A tube bender's toothed wheel is held by a lever that hangs beside the frame. This part steers the lever's lower end and lets the operator park it clear of the teeth.

Datum: the frame bar's side face, and a line square to it through the lever's pivot. "Along" is the way the lever swings.
- The part fits under the frame bar, on two M10 threads 42 mm inside the face, 21 and 49 mm along.
- The lever is 20 mm thick and hangs 0.6 mm from the face. At work it lies 30.5 to 67 mm along. Its front edge is bevelled at 30 degrees over the 15 mm nearest the frame.
- Parked, it rocks 11 mm sideways and must clear the teeth by 5 mm. It enters them by 5.7 mm, 180 mm below its pivot; this part lies about 237 mm below.
- A spring pulls the lever back toward an M6 post 10.6 mm outside the face, 66 mm before the pivot line.
- Only hand and spring forces act. Dry workshop; 500 a year.

Everything here is an outline, so the guide is one flat plate of 12 mm S355, cut by laser. The tooth load goes into the frame bars, and the guide only has to stay stiff under the hand.

The working slot is 20.9 mm wide, from the bar's face outward. That leaves 0.3 mm beyond the lever's outer side. Next to it lies the parking notch, 11 mm further out. Its front edge holds the lever 15.7 mm away from its working place. At the teeth this is 15.7 x 180 / 237 = 11.9 mm, or about 6 mm clear of them.

Between slot and notch stands a lip, sloped at 30 degrees to fit the lever's bevel. The lever must be drawn 3.3 mm against its spring to pass it, so it does not slip back by itself.

The slot runs 24 mm past the lever's back edge, enough for the 19 mm needed to pass the lip. The webs round slot and notch are at least 14 mm wide. Two 11 mm holes take the bolts, and an M6 thread takes the spring post.

CAD program (FreeCAD, mm):

```python
"""Lever guide. The lever works in the long slot, or is parked in the notch beside it, behind a lip that fits its bevel.

x runs outward and y along: the frame bar's side face is at x = 30, the line through the lever's pivot at y = 415.
The top, z = 12, lies against the bar.
"""

from math import radians, tan
import FreeCAD as App
import Part
from FreeCAD import Vector

SLAB = 20
PLATE = 12
PLAY = 0.3
M6 = 6
M8 = 8
M10 = 10
M16 = 16
CLEAR = {M6: 6.6, M8: 9, M10: 11, M16: 17.5}
FAR = 30
HOLD_EDGE = 445.5
HOLD_BACK = 482
HOLD_T = SLAB  # it sets where the wheel is held
BEVEL_W, BEVEL_ANGLE = 15, 30  # the teeth lift the lever by this bevel up to a friction of 0.57
GUIDE = [(28, 334, 10), (52, 334, 10), (76, 425, 10), (76, 524, 10), (10, 524, 10), (-28, 474, 10), (-28, 425, 10)]
GUIDE_BOLTS, GUIDE_STEP, GUIDE_SIDE, GUIDE_TRAVEL = [(-12, 436), (-12, 464)], 19, 11, 24
X_HOLD = FAR + 2 * PLAY
HOLD_STUD = (X_HOLD + HOLD_T / 2, 349)


def prism(points):
    """A plate with its corners at points (x, y)."""
    corners = [Vector(x, y, 0) for x, y in points]
    return Part.Face(Part.makePolygon(corners + corners[:1])).extrude(Vector(0, 0, PLATE))


def rounded(corners):
    """A plate with an outline through corners (x, y, radius)."""
    plate = prism([c[:2] for c in corners])
    for x, y, r in corners:
        if r:
            middle = Vector(x, y, PLATE / 2)
            plate = plate.makeFillet(r, [e for e in plate.Edges if e.CenterOfMass.distanceToPoint(middle) < 0.001])
    return plate


def holes(d, *places):
    return [Part.makeCylinder(d / 2, PLATE, Vector(x, y, 0)) for x, y in places]


wall, outer, lip, end = X_HOLD + HOLD_T + PLAY, X_HOLD + HOLD_T + GUIDE_SIDE, HOLD_EDGE + GUIDE_STEP, HOLD_BACK + GUIDE_TRAVEL
flat = outer - HOLD_T + BEVEL_W
notch = lip - (flat - wall) * tan(radians(BEVEL_ANGLE))
slot = prism([(FAR, HOLD_EDGE), (wall, HOLD_EDGE), (wall, lip), (flat, notch), (outer, notch), (outer, end), (FAR, end)])

guide = rounded(GUIDE).cut(slot)
for hole in holes(CLEAR[M10], *GUIDE_BOLTS) + holes(M6, HOLD_STUD):
    guide = guide.cut(hole)

result = guide
Part.show(result)
```
